A robot's tool face and its pneumatic tool changer have different bolt circles. This part joins them on one axis. Angles are from the tool face's dowel.

Tool face:
- a centring bore of 31.5, 6 deep
- four M6 threads, 10 deep, on a 50 mm circle at 45°, 135° and so on
- a 6 mm dowel on the same circle, 4 mm proud

Changer, 50 mm across:
- four M4 screws on a 38 mm circle at 0°, 90° and so on, which reach 8 mm into this part
- a round 4 mm dowel at 22.5° and a 4 mm diamond pin at 202.5° on that circle, both pressed 5 mm deep

It carries 5 kg and up to 70 N m about the axis. Every millimetre of height costs wrist load: 20 at most. Ten a year.

Both patterns share an axis, so the part is turned from 6061-T6 bar and then drilled: a disc 66 across and 14 high. A spigot of 31.46, 4 long, centres it in the tool face.

The M6 heads must lie below the changer. Counterbores 11 wide and 6.5 deep do that and leave 7.5 mm under the heads, so an M6 x 16 has 8.5 mm of thread. At 66 across, 2.5 mm of wall stands outside them. The M4 holes are 11 deep with 9 of thread, and still end 3 mm above the lower face.

If the changer's dowel and diamond pin took the whole 70 N m, each would see 70,000 / 38 = 1,840 N. On 4 x 5 mm of aluminium that is 92 MPa, a third of its yield. The tool face's dowel enters a 6.05 hole, 4.5 deep. A 16 mm bore runs through the middle. The part is anodised.

The part in OpenSCAD (millimetres):

```openscad
// Flange adapter.

$fn = 96;

EPS = 0.01;
LEAD = 0.3;  // how far cutters stand out of the mouth of a hole
EASE = 0.5;  // lead-in on bores, spigots and shaft ends

M4_CORE = 3.3;
M6_CLEAR = 6.6;

CHANGER_PCD = 38;
ADAPTER_D = 66;
ADAPTER_H = 14;
ADAPTER_BORE = 16;
TOOL_PCD = 50;
TOOL_PILOT = 31.5;
PILOT_H = 4;

CHANGER_DOWEL_D = 4;  // a round dowel centres the changer, and a diamond pin clocks it
CHANGER_DOWEL_IN = 5;

// A hole going down from its mouth at z = 0
module bore(d, depth) {
    translate([0, 0, -depth])
        cylinder(d = d, h = depth + LEAD);
}

module circle_of(pcd, count, z, start = 0) {
    for (k = [0 : count - 1])
        rotate([0, 0, start + k * 360 / count])
            translate([pcd / 2, 0, z])
                children();
}

// Half section (r, z), with its square outer corners chamfered
module adapter_section() {
    ri = ADAPTER_BORE / 2;
    rp = TOOL_PILOT / 2 - 0.02;
    ro = ADAPTER_D / 2;
    polygon([
        [ri, -PILOT_H + EASE],
        [ri + EASE, -PILOT_H],
        [rp - EASE, -PILOT_H],
        [rp, -PILOT_H + EASE],
        [rp, 0],
        [ro - EASE, 0],
        [ro, EASE],
        [ro, ADAPTER_H - EASE],
        [ro - EASE, ADAPTER_H],
        [ri + EASE, ADAPTER_H],
        [ri, ADAPTER_H - EASE]
    ]);
}

module adapter() {
    difference() {
        rotate_extrude($fn = 192)
            adapter_section();

        // Counterbored M6 clearance holes for the tool
        circle_of(TOOL_PCD, 4, ADAPTER_H, 45) {
            union() {
                bore(M6_CLEAR, ADAPTER_H + EPS);
                bore(11, 6.5);
            }
        }

        // M4 threads for the changer
        circle_of(CHANGER_PCD, 4, ADAPTER_H) {
            union() {
                bore(M4_CORE, 11);
                bore(4, 9);
            }
        }

        // Tool dowel, from below
        circle_of(TOOL_PCD, 1, 0)
            rotate([180, 0, 0])
                bore(6.05, 4.5);

        // Changer dowels
        circle_of(CHANGER_PCD, 2, ADAPTER_H, 22.5) {
            union() {
                bore(CHANGER_DOWEL_D, CHANGER_DOWEL_IN);
                bore(CHANGER_DOWEL_D - 0.2, CHANGER_DOWEL_IN + 1);  // the drill goes past the reamer
            }
        }
    }
}

adapter();
```
